- A badge plate for the back of a ball-shaped drone cage. It shows a team mark at least 60 mm across and is swapped by hand, without tools.
- Datum: the ball's centre, with the plate's axis through the middle of a round port 56 mm across. The ball's outside radius is 110 mm and its wall 1.5 mm.
- Four keyholes lie round the port, 90 degrees apart; angles run anticlockwise, seen from outside. Each starts 30.6 mm from the axis. Its neck reaches out to 32.6 mm and spans 25 to 41 degrees; its mouth reaches 34 mm and spans 41 to 55 degrees.
- Two opposite necks have a pip on the inner edge, 0.4 mm high, at 36.5 degrees.
- Inside the wall, 10 mm is free behind the keyholes.
- Indoor use with frequent knocks; it must not shake loose.
- Make 5,000 a year.

Keyholes with a wide mouth and a narrow neck call for a bayonet. The plate is a moulded ABS dome, 72 mm across, so it hides the keyholes and lies 0.1 mm off the ball. It is 2 mm thick at the edge, where the hooks stand, and thins to 1.2 mm over the port to save mass.

Each of the four hooks is 4.6 mm wide with a 1.5 mm leg, which slides in the 2 mm neck. Its barb reaches 33.7 mm from the axis: it passes the mouth with 0.2 mm to spare at its corners and then grips 1.1 mm behind the neck's edge. A turn of 17.5 degrees takes it from mouth to home, past the pips.

The barb has 0.15 mm of play under the wall and a ramp 1.2 mm long at its leading end, so it doesn't catch. Barbs are undercuts, so the plate's underside has a flat relief beside each hook through which a small slide withdraws.

CAD program (build123d, mm):

```python
"""Tail plate. A domed disc on the ball's surface, its axis along z, with four bayonet hooks behind it."""

import math
from build123d import *

BALL_R = 110
WALL = 1.5
INNER_R = BALL_R - WALL
PORT_D = 56
KEYHOLE_R = (30.6, 32.6, 34)  # inner edge, outer edge of the neck, outer edge of the mouth
PLATE_D, PLATE_T, PLATE_GAP = 72, 2, 0.1
PLATE_SKIN, PLATE_STEP = 1.2, 2.5  # over the port it thins to this, across so wide a slope
HOOK_W, HOOK_R, HOOK_BARB, HOOK_FOOT, HOOK_SLOPE = 4.6, (30.8, 32.3), 1.4, 1.5, 18
HOOK_PLAY, HOOK_RAMP = 0.15, (1.2, 0.4)  # under the barb; length and drop of the lead-in at its leading end


def ball_height(radius, off_axis):
    return math.sqrt(radius**2 - off_axis**2)


HOOK_Z = ball_height(INNER_R - HOOK_PLAY, HOOK_R[1])  # where a barb meets its leg, just inside the shell
HOOK_ROOF = ball_height(BALL_R + 0.05, KEYHOLE_R[1])  # of the flat relief through which a slide frees the barb

under, over = BALL_R + PLATE_GAP, BALL_R + PLATE_GAP + PLATE_T
thin, edge, (back, face) = over - PLATE_SKIN, PLATE_D / 2, HOOK_R
at = lambda radius, off_axis: (off_axis, ball_height(radius, off_axis))
ledge = HOOK_Z - HOOK_BARB * math.tan(math.radians(HOOK_SLOPE))
root, tip, foot = under + PLATE_T / 2, face + HOOK_BARB, ledge - HOOK_FOOT
with BuildPart() as part:
    with BuildSketch(Plane.XZ) as section:
        with BuildLine():
            ThreePointArc((0, thin), at(thin, edge / 2), at(thin, PORT_D / 2 - PLATE_STEP))
            Line(at(thin, PORT_D / 2 - PLATE_STEP), at(under, PORT_D / 2))
            ThreePointArc(at(under, PORT_D / 2), at(under, face), at(under, edge))
            Line(at(under, edge), at(over, edge - 0.1))
            ThreePointArc(at(over, edge - 0.1), at(over, edge / 2), (0, over))
            Line((0, over), (0, thin))
        make_face()
        fillet(section.vertices().sort_by(Axis.X)[-2], PLATE_T / 3)
    revolve(axis=Axis.Z)
    for quarter in (0, 90, 180, 270):
        with Locations(Rotation(0, 0, quarter) * Location((face, 0, HOOK_ROOF))):
            Box(edge, HOOK_W, PLATE_T, align=(Align.MIN, Align.CENTER, Align.MAX), mode=Mode.SUBTRACT)
        with BuildSketch(Plane.XZ.rotated((0, 0, quarter))):
            Polygon(at(root, back - 0.1), (back, foot), (tip - 0.4, foot), (tip, foot + 0.4), (tip, ledge), (face, HOOK_Z), (face, HOOK_ROOF), (tip, HOOK_ROOF), at(root, tip), align=None)
        extrude(amount=HOOK_W / 2, both=True)
        with BuildSketch(Plane.YZ.rotated((0, 0, quarter)).offset(face)):
            with Locations((-HOOK_W / 2, HOOK_Z)):
                Polygon((0, 0), (0, -HOOK_RAMP[1]), (HOOK_RAMP[0], 0), align=None)
        extrude(amount=2 * HOOK_BARB, dir=Vector(HOOK_BARB, 0, ledge - HOOK_Z).normalized().rotate(Axis.Z, quarter), mode=Mode.SUBTRACT)

result = part.part
```
